- Slides sideways on a 10 mm shaft and carries a plate carrier in front. 500 a year, in buffer mist.
- Datum: shaft axis; x right, y back, z up.
- Shaft bushes: two, 12 mm outside, 15 long.
- Front face, y = -8, stops the carrier. It holds an 8 mm guide rod at x = -73.5, z = 19, and an oblong bush, 11 x 9.5 x 6 deep, at x = 44, z = 19. The carrier's 6 mm pin slides in the bush and reaches back as far as y = 8.
- Home switch: on the tail at x = -14, y = 18, with an M3 screw at x = -24. The carrier's 2.5 mm flag pin reaches it through the front bar at x = -14, z = 16.
- Shipping bracket: two M3 screws in the front bar's top, at x = -32 and -19.
- Rear face, y = 30.6: linear motor at z = 16, with 10 mm spigot, M3 screws at x = ±18 and a 4 mm shaft running forwards.
- Belt, 6 x 1.3 mm, lies on that face at z = -5.5 and pulls 26 N. Its flat clamp has M3 screws at x = ±19, z = 2.5.
- Load: 105 N down. The guide rod's front end stands on the deck on a gliding foot, at y = -137, which keeps the saddle from tipping forwards on its shaft.
- Deck at z = -11. A cover wall fills y = 9 to 13, open from x = -35 to 53 below z = 19.5.

Rod, bush, motor and shaft must stay parallel or square to each other, so they share one block of 6061, milled and then anodised against the mist.

The front bar runs from x = -82 to 55. That puts the shaft bushes' centres 122 mm apart, so the belt's 26 N, pulling 30 mm behind the shaft, loads them with only 26 x 30 / 122 = 6 N. The bar is 16 mm deep; this leaves 2 mm of metal beside the 12 mm bore and 1 mm to the cover wall.

A tail 58 mm wide and only 8 mm above the shaft passes through the wall's opening. Behind the wall a 6 mm upstand rises to hold the motor. A step 1.05 mm deep in the tail's end squeezes the 1.3 mm belt by a fifth under its flat clamp. The underside clears the deck by 2.5 mm. A top screw locks the pressed rod.

The part in build123d (millimetres):

```python
"""Saddle."""

from collections import namedtuple
from build123d import *

SEAT_Z = 102
ROD_D = 8
PIN_D = 6
PRESS = 0.02
PIN_BUSH_W = 9.5
PIN_BUSH_L = 11
PIN_BUSH_DEEP = 6
PIN_BUSH_PRESS = 0.1
SENSOR_TAB = 10
FLAG_D = 2.5
CARRIER_LEFT = -82
Y_ROD_X = -73.5
Y_ROD_Z = 3
Y_PIN_X = 44
Y_FLAG_X = -14
SHAFT_D = 10
SHAFT_Z = 86
SADDLE_RIGHT, SADDLE_T, SADDLE_UNDER, SADDLE_TOP, SPARE_HOLE_X = 55, 16, -8.5, 26, (-32, -19)
TAIL_W, TAIL_BACK, TAIL_TOP, UPSTAND_W, UPSTAND_T, UPSTAND_TOP = 58, 30.6, 8, 46, 6, 24
EAR_X, CLAMP_SCREW_X, CLAMP_SCREW_Z, Y_SENSOR_Y = 18, 19, 2.5, 18
BELT_Z = 80.5
BELT_W = 6
BELT_GAP = 1.05
PLUS_X = (1, 0, 0)
PLUS_Y = (0, 1, 0)
MINUS_Y = (0, -1, 0)
UP = (0, 0, 1)
DOWN = (0, 0, -1)
PITCH = {2: 0.4, 2.5: 0.45, 3: 0.5, 4: 0.7, 5: 0.8, 6: 1, 10: 1.5}
LEAD_IN = 0.3
Bore = namedtuple("Bore", "at along d depth kind through", defaults=("drill", False))


def at(point, axis=UP, x=None):
    """The place whose z points along axis."""
    return Location(Plane(point, x_dir=x or (PLUS_Y if abs(axis[0]) > 0.9 else PLUS_X), z_dir=axis))


def block(x0, x1, y0, y1, z0, z1, mode=Mode.ADD):
    with Locations(((x0 + x1) / 2, (y0 + y1) / 2, (z0 + z1) / 2)):
        Box(abs(x1 - x0), abs(y1 - y0), abs(z1 - z0), mode=mode)


def drill(holes):
    """Cuts the holes: tapped ones at the major diameter with the core drilled on, reamed ones with a lead-in."""
    tools = []
    for hole in holes:
        plane = Plane(at(hole.at, hole.along))
        tools.append(Solid.make_cylinder(hole.d / 2, hole.depth, plane))
        if hole.kind == "tap" and not hole.through:
            tools.append(Solid.make_cylinder((hole.d - PITCH[hole.d]) / 2, 3 * PITCH[hole.d], plane.offset(hole.depth)))
        if hole.kind == "ream" and not hole.through:
            tools.append(Solid.make_cylinder(round(hole.d, 1) / 2 - 0.1, 0.6, plane.offset(hole.depth)))
        if hole.kind == "ream":
            tools.append(Solid.make_cone(hole.d / 2 + LEAD_IN, hole.d / 2, LEAD_IN, plane))
        if hole.kind == "lead":  # the cone starts outside, for a mouth in a sloping face
            tools.append(Solid.make_cone(hole.d / 2 + 3 * LEAD_IN, hole.d / 2, 3 * LEAD_IN, plane.offset(-2 * LEAD_IN)))
    if tools:
        add(tools, mode=Mode.SUBTRACT)


def corners(piece, axis, *spots):
    """The edges along axis that pass nearest to the spots."""
    return [piece.edges().filter_by(axis).sort_by_distance(spot)[0] for spot in spots]


SIDES = (-1, 1)


def pin_bush_seat(mouth):
    with BuildSketch(Plane(mouth)) as seat:
        SlotOverall(PIN_BUSH_L - PIN_BUSH_PRESS, PIN_BUSH_W - PIN_BUSH_PRESS)
    extrude(seat.sketch, amount=PIN_BUSH_DEEP, mode=Mode.SUBTRACT)


SEAT_UP, BELT_TOP = SEAT_Z - SHAFT_Z, BELT_Z + BELT_W / 2 + 0.5 - SHAFT_Z
Y_ROD_TOP = SEAT_UP + Y_ROD_Z + ROD_D / 2
SADDLE_HOLES = ([Bore((CARRIER_LEFT, 0, 0), PLUS_X, SHAFT_D + 2, SADDLE_RIGHT - CARRIER_LEFT, "ream", True),
                 Bore((Y_ROD_X, -SADDLE_T / 2, SEAT_UP + Y_ROD_Z), PLUS_Y, ROD_D - PRESS, SADDLE_T, "ream", True),
                 Bore((Y_ROD_X, 0, SADDLE_TOP), DOWN, 3, SADDLE_TOP - Y_ROD_TOP + 0.5, "tap", True),
                 Bore((Y_PIN_X, -SADDLE_T / 2, SEAT_UP + Y_ROD_Z), PLUS_Y, PIN_D + 2, SADDLE_T, "drill", True),
                 Bore((0, -SADDLE_T / 2, SEAT_UP), PLUS_Y, 5.5, SADDLE_T, "drill", True),
                 Bore((Y_FLAG_X, -SADDLE_T / 2, SEAT_UP), PLUS_Y, FLAG_D + 1.5, SADDLE_T, "drill", True),
                 Bore((0, TAIL_BACK, SEAT_UP), MINUS_Y, 10.1, UPSTAND_T, "drill", True),
                 Bore((Y_FLAG_X - SENSOR_TAB, Y_SENSOR_Y, TAIL_TOP), DOWN, 3, 7, "tap")]
                + [Bore((x, 0, SADDLE_TOP), DOWN, 3, 5, "tap") for x in SPARE_HOLE_X]  # for the shipping bracket
                + [Bore((s * EAR_X, TAIL_BACK, SEAT_UP), MINUS_Y, 3, UPSTAND_T, "tap", True) for s in SIDES]
                + [Bore((s * CLAMP_SCREW_X, TAIL_BACK, CLAMP_SCREW_Z), MINUS_Y, 3, 7, "tap") for s in SIDES])
SADDLE_BUSH = at((Y_PIN_X, -SADDLE_T / 2, SEAT_UP + Y_ROD_Z), PLUS_Y)
holes = SADDLE_HOLES

with BuildPart() as saddle:
    block(CARRIER_LEFT, SADDLE_RIGHT, -SADDLE_T / 2, SADDLE_T / 2, SADDLE_UNDER, SADDLE_TOP)
    block(-TAIL_W / 2, TAIL_W / 2, 0, TAIL_BACK, SADDLE_UNDER, TAIL_TOP)  # the tail reaches into the housing
    fillet(corners(saddle, Axis.Z, *[(s * TAIL_W / 2, SADDLE_T / 2, 0) for s in SIDES]), 6.5)
    block(-UPSTAND_W / 2, UPSTAND_W / 2, TAIL_BACK - UPSTAND_T, TAIL_BACK, TAIL_TOP, UPSTAND_TOP)
    block(-TAIL_W / 2, TAIL_W / 2, TAIL_BACK - BELT_GAP, TAIL_BACK, SADDLE_UNDER, BELT_TOP, Mode.SUBTRACT)  # the belt is squeezed by a fifth here
    pin_bush_seat(SADDLE_BUSH)
    drill(holes)

result = saddle.part
```
